- Case body of a 1U high-voltage supply: carries and earths everything; 500 yearly.
- Datum: underside, middle of rear edge; x right, y forward, z up (mm).
- Lid: underside z 42.2, folded down outside, inside radius 1.5. M3 at x 0,±150, y 10,445; sides y 30,227.5,425, z 32.5.
- Boards, M3, z 12: (±22,144) (±188,144) (±22,386) (±188,386) (-79,272) (131,272); z 10: (188,102) (69,102) (-72,102) (82,32) (188,20) (-72,20) (-188,80.5) (-134.5,80.5).
- Rear (x,z): DA-15 (0,17.85), DE-9 (58,17.85), USB-B (100,17.1), reset (117.5,14.1), later network opening 16×14 (135.5,18.5), 17W2 (-110,23), earth M4 (-152.5,10), jack M8 (-173,15), fuse M12 (-195.5,15).
- Front panel, y 455: M4 (±118,21.85), (±178/±199,11.85/33.85). Display: M3 (0/±100,11.85/31.85). Clear: rocker (148,21.85), keys (-20/-42/-64,17.85), lamps (-20/-42/-64,29.85), screen 66×20 (44,21.85).
- Right wall switch, M3 (y,z): (126.1,33.15) (103.9,22.85).
- Cable mounts 9×5: long in x (94,127) (0,127), long in y (0,264.5) (-116.5,114); clip (5,421.5).
- Cable pull 100 N.

At 500 a year and with this many openings, I laser-cut one blank of 1.5 mm 5052-H32 and fold it on a press brake, with one inside radius of 1.5 mm. A conversion coat keeps it conductive.

The body is 425 mm wide. The side walls stop at 40.5 mm, 1.7 mm under the lid, which clears the lid's inside bend. The end walls rise to 42.2 mm and turn in as 16 mm lips, so the lid rests on them and has metal for its screws. The rear wall fits between the sides with 0.4 mm gaps.

The front wall is only 373 mm wide. Beyond it the side walls fold in as 24 mm tabs, which take the panel fixings at x ±199 and tie the sides to the panel. Reliefs separate the bends at the corners.

Boards sit on pressed-in standoffs in 4.2 mm holes. The network opening is outlined by a 0.15 mm cut with one 5 mm neck, and a 6 × 1.5 mm slot takes a screwdriver.

The part in build123d (millimetres):

```python
"""Pan."""

from build123d import *

WIDTH, DEPTH, HEIGHT = 425, 455, 43.7
SHEET, BEND_R = 1.5, 1.5
EDGE_BREAK = 0.2  # brushed onto the cut edges that a hand meets
OUTER_R = BEND_R + SHEET
END_H = HEIGHT - SHEET
SIDE_H, LIP = 40.5, 16
REAR_W, FRONT_W = WIDTH - 2 * SHEET - 0.8, 373
RELIEF_W, RELIEF_L = 2, 4
TAB_W = (WIDTH - FRONT_W) / 2 - RELIEF_W  # the side walls fold in behind the panel
LIP_SCREWS_X, LIP_SCREW_IN = (-150, 0, 150), 10
SIDE_SCREWS_Y, SIDE_SCREW_Z = (30, DEPTH / 2, DEPTH - 30), 32.5
CLINCH_HOLE = 4.2
M4_CLEAR = 4.5
SINK_HOLE, SINK_D = 4.2, 6.3  # takes an ISO 7046 M3 head flush, and leaves a land in the sheet
STUD_ROWS = (-10, 12)
WALL_STUDS = [(-118, 0), (118, 0)] + [(x, y) for x in (-178, 178) for y in STUD_ROWS]
TAB_STUDS = [(x, y) for x in (-199, 199) for y in STUD_ROWS]
ROCKER_AT, ROCKER_HOLE = (-148, 0), (19.8, 13)  # the cut-out for a 3 mm panel
SCREEN_AT = (-44, 0)
SCREEN_VIEW = (66, 20)
KEYS, KEY_D = [(x, -4) for x in (20, 42, 64)], 9
LAMPS, LAMP_D = [(x, 8) for x, _ in KEYS], 3
PCB = 1.6
LOW_Z = 10
AMP_ORIGINS = [(-193, 139), (17, 139)]
AMP_HOLES = [(5, 5), (171, 5), (114, 133), (5, 247), (171, 247)]
CONTROL_HOLES = [(188, 102), (69, 102), (-72, 102), (82, 32), (188, 20), (-72, 20)]
INPUT_HOLES = [(-188, 80.5), (-134.5, 80.5)]
DISPLAY_HOLES = [(x, y) for x in (-100, 0, 100) for y in (-10, 10)]
HIGH_POSTS = [(x + u, y + v) for x, y in AMP_ORIGINS for u, v in AMP_HOLES]
LOW_POSTS = CONTROL_HOLES + INPUT_HOLES
TIES = [(0, 264.5, 90), (94, 127, 0), (0, 127, 0), (-116.5, 114, 90)]
TIE_L = 9
TIE_W = 5
FLOOR_SCREW_AT = (5, 421.5)
CONTROL_TOP, PORT_AXIS, USB_AXIS, RESET_AXIS = LOW_Z + PCB, 6.25, 5.5, 2.5
IO_AT, SERIAL_AT = (0, CONTROL_TOP + PORT_AXIS), (58, CONTROL_TOP + PORT_AXIS)
USB_AT, RESET_AT = (100, CONTROL_TOP + USB_AXIS), (117.5, CONTROL_TOP + RESET_AXIS)
IO_WINDOW, SERIAL_WINDOW, USB_WINDOW, RESET_HOLE = (40.2, 11.4), (32.2, 11.4), (12.8, 12.6), 4
KNOCKOUT_AT, KNOCKOUT = (135.5, 18.5), (16, 14)  # for an optional RJ45 socket
HAIRLINE, KNOCKOUT_NECK, PRY_SLOT = 0.15, 5, (6, 1.5)  # a screwdriver at one side levers it outward until the neck opposite breaks
EARTH_AT, JACK_AT, FUSE_AT = (-152.5, 10), (-173, 15), (-195.5, 15)
HV_AT = (-110, 23)
JACK_D = 8
JACK_FLAT = 7
HOLDER_D = 12
HOLDER_FLAT = 11
SHELL_B = (38.38, 47.04)
NOSE_H = 7.9
POST_HOLE = 3.05
SWITCH_Y = 115
SWITCH_Z = 28
SWITCH_HOLES = [(-11.1, 5.15), (11.1, -5.15)]
SWITCH_STUD_D = 3
REAR = Plane.XZ
FRONT = Plane((0, DEPTH, HEIGHT / 2), x_dir=(-1, 0, 0), z_dir=(0, 1, 0))
SWITCH_SEAT = Plane((WIDTH / 2 - SHEET, SWITCH_Y, SWITCH_Z), x_dir=(0, -1, 0), z_dir=(-1, 0, 0))
ON_FLOOR = (Align.CENTER, Align.CENTER, Align.MIN)
LIP_SCREWS = [(x, y) for y in (LIP_SCREW_IN, DEPTH - LIP_SCREW_IN) for x in LIP_SCREWS_X]


def side_screws(width):
    """Screw places on both sides of a body of this width, pointing outward."""
    return [Location((s * width / 2, y, SIDE_SCREW_Z), (0, s * 90, 0)) for s in (-1, 1) for y in SIDE_SCREWS_Y]


def channel(width, height):
    """Section of a sheet bent to a U, standing on the origin."""
    with BuildSketch() as section:
        Rectangle(width, height, align=(Align.CENTER, Align.MIN))
        fillet(section.vertices().group_by(Axis.Y)[0], OUTER_R)
        with Locations((0, SHEET)):
            RectangleRounded(width - 2 * SHEET, 2 * height, BEND_R, align=(Align.CENTER, Align.MIN), mode=Mode.SUBTRACT)
    return section.sketch


def cut_edges(sheet):
    """Both edges of the narrow cut faces round a bent sheet."""
    rim = sheet.faces().filter_by(lambda face: face.area < SHEET * face.outer_wire().length / 2)
    return rim.edges().filter_by(lambda edge: edge.length > SHEET + EDGE_BREAK)


def floor_openings():
    with BuildSketch() as holes:
        with Locations(*HIGH_POSTS, *LOW_POSTS):
            Circle(CLINCH_HOLE / 2)
        with Locations(*[Location((x, y), turn) for x, y, turn in TIES]):
            RectangleRounded(TIE_L, TIE_W, 0.8)
        with Locations(FLOOR_SCREW_AT):
            Circle(SINK_HOLE / 2)
        with Locations((0, DEPTH)), GridLocations(FRONT_W + RELIEF_W, 0, 2, 1):
            SlotOverall(2 * RELIEF_L, RELIEF_W, rotation=90)
    return holes.sketch


def rear_openings():
    with BuildSketch() as holes:
        for at, size, radius in ((IO_AT, IO_WINDOW, 1.3), (SERIAL_AT, SERIAL_WINDOW, 1.3), (USB_AT, USB_WINDOW, 0.8)):
            with Locations(at):
                RectangleRounded(*size, radius)
        for at, d in ((RESET_AT, RESET_HOLE), (EARTH_AT, M4_CLEAR)):
            with Locations(at):
                Circle(d / 2)
        with Locations((KNOCKOUT_AT[0] + (KNOCKOUT[0] + HAIRLINE - PRY_SLOT[1]) / 2, KNOCKOUT_AT[1])):
            Rectangle(*PRY_SLOT, rotation=90)
        with Locations(HV_AT):  # rear-mounting cut-out for shell B
            add(d_outline(SHELL_B, 1.5))
            with GridLocations(SHELL_B[1], 0, 2, 1):
                Circle(POST_HOLE / 2)
        for at, d, flats in ((JACK_AT, JACK_D, JACK_FLAT), (FUSE_AT, HOLDER_D, HOLDER_FLAT)):
            with Locations(at):
                add(double_d(d + 0.2, flats + 0.2))
    return holes.sketch


def double_d(d, flats):
    with BuildSketch() as shape:
        Circle(d / 2)
        Rectangle(flats, d, mode=Mode.INTERSECT)
    return shape.sketch


def knockout_cuts():
    with BuildSketch() as cut, Locations(KNOCKOUT_AT):
        Rectangle(*[side + HAIRLINE for side in KNOCKOUT])
        Rectangle(*[side - HAIRLINE for side in KNOCKOUT], mode=Mode.SUBTRACT)
        Rectangle(KNOCKOUT[0], KNOCKOUT_NECK, align=(Align.MAX, Align.CENTER), mode=Mode.SUBTRACT)
    return cut.sketch


def control_openings(room, screen=SCREEN_VIEW):
    """Openings for the switch, keys, lamps and screen"""
    with BuildSketch() as holes:
        with Locations(ROCKER_AT):
            RectangleRounded(ROCKER_HOLE[0] + room, ROCKER_HOLE[1] + room, 0.5)
        with Locations(*KEYS):
            Circle(KEY_D / 2 + (1 if room else 0.6))
        with Locations(*LAMPS):
            Circle(LAMP_D / 2 + 0.8)
        with Locations(SCREEN_AT):
            RectangleRounded(*screen, 1.5)
    return holes.sketch


def front_openings():
    with BuildSketch() as holes:
        add(control_openings(4))
        with Locations(*WALL_STUDS):
            Circle(M4_CLEAR / 2)
        with Locations(*DISPLAY_HOLES):
            Circle(CLINCH_HOLE / 2)
    return holes.sketch


def d_outline(shell, grow=0):
    with BuildSketch() as outline:
        Trapezoid(shell[0] + 0.9 + 2.4 * grow, NOSE_H + 2 * grow, 80, rotation=180)
        fillet(outline.vertices(), 2.4 + grow)
    return outline.sketch


with BuildPart() as pan:
    with BuildSketch(REAR):
        add(channel(WIDTH, SIDE_H))
    extrude(amount=-DEPTH)
    for y, inward, width in ((0, 1, REAR_W), (DEPTH, -1, FRONT_W)):  # end walls with their lips
        with Locations((0, y)):
            Box(width, 2 * OUTER_R, OUTER_R, align=ON_FLOOR, mode=Mode.SUBTRACT)
        with BuildSketch(Plane((0, y, END_H / 2), x_dir=(0, 0, 1), z_dir=(-inward, 0, 0))):
            add(channel(END_H, LIP))
            with Locations((0, OUTER_R)):
                Rectangle(END_H, LIP, align=(Align.MAX, Align.MIN), mode=Mode.SUBTRACT)
        extrude(amount=width / 2, both=True)
    with GridLocations(WIDTH, 0, 2, 1):  # corner reliefs
        Box(2 * RELIEF_L, 2 * RELIEF_L, 2 * RELIEF_L, mode=Mode.SUBTRACT)
        with Locations((0, DEPTH)):
            Box(2 * RELIEF_L, 2 * RELIEF_L, SIDE_H, align=ON_FLOOR, mode=Mode.SUBTRACT)
    with Locations((0, DEPTH - OUTER_R / 2)), GridLocations(WIDTH - RELIEF_L, 0, 2, 1):  # the floor runs on flat under the tabs, beyond a slit
        Box(RELIEF_L, OUTER_R, SHEET, align=ON_FLOOR)
    with BuildSketch(Plane.XY.offset(RELIEF_L)), Locations((0, DEPTH)):  # side-wall tabs
        add(channel(WIDTH, RELIEF_L), rotation=180)
        Rectangle(WIDTH - 2 * TAB_W, 2 * RELIEF_L, mode=Mode.SUBTRACT)
    extrude(amount=SIDE_H - RELIEF_L)
    rim = cut_edges(pan)  # broken along the lips and sides, at the rear, and in the floor's corners
    corners = rim.filter_by(lambda e: e.center().Z < RELIEF_L + EDGE_BREAK and abs(e.center().X) > WIDTH / 2 - TAB_W)
    chamfer([e for e in rim if e.length > WIDTH / 2 or e.center().Y < EDGE_BREAK or e in corners], EDGE_BREAK)
    for plane, openings in ((Plane.XY.offset(SHEET), floor_openings()), (REAR, rear_openings()), (REAR, knockout_cuts()), (FRONT, front_openings())):
        with BuildSketch(plane):
            add(openings)
        extrude(amount=-SHEET, mode=Mode.SUBTRACT)
    outside = pan.edges().group_by(Axis.Y)[0].filter_by_position(Axis.Z, RELIEF_L, SIDE_SCREW_Z)
    chamfer(outside.filter_by_position(Axis.X, FUSE_AT[0] - HOLDER_D, RESET_AT[0] + RESET_HOLE), EDGE_BREAK)  # rear openings; the knockout stays flush
    with Locations(FRONT), Locations(*TAB_STUDS):
        Hole(M4_CLEAR / 2, SHEET)
    with Locations(SWITCH_SEAT), Locations(*SWITCH_HOLES):
        Hole(SWITCH_STUD_D / 2, SHEET)
    with Locations(*[(x, y, END_H) for x, y in LIP_SCREWS], *side_screws(WIDTH)):
        Hole(CLINCH_HOLE / 2, SHEET)
    with Locations(Location(FLOOR_SCREW_AT, (180, 0, 0))):
        CounterSinkHole(SINK_HOLE / 2, SINK_D / 2, SHEET, 90)

result = pan.part
```
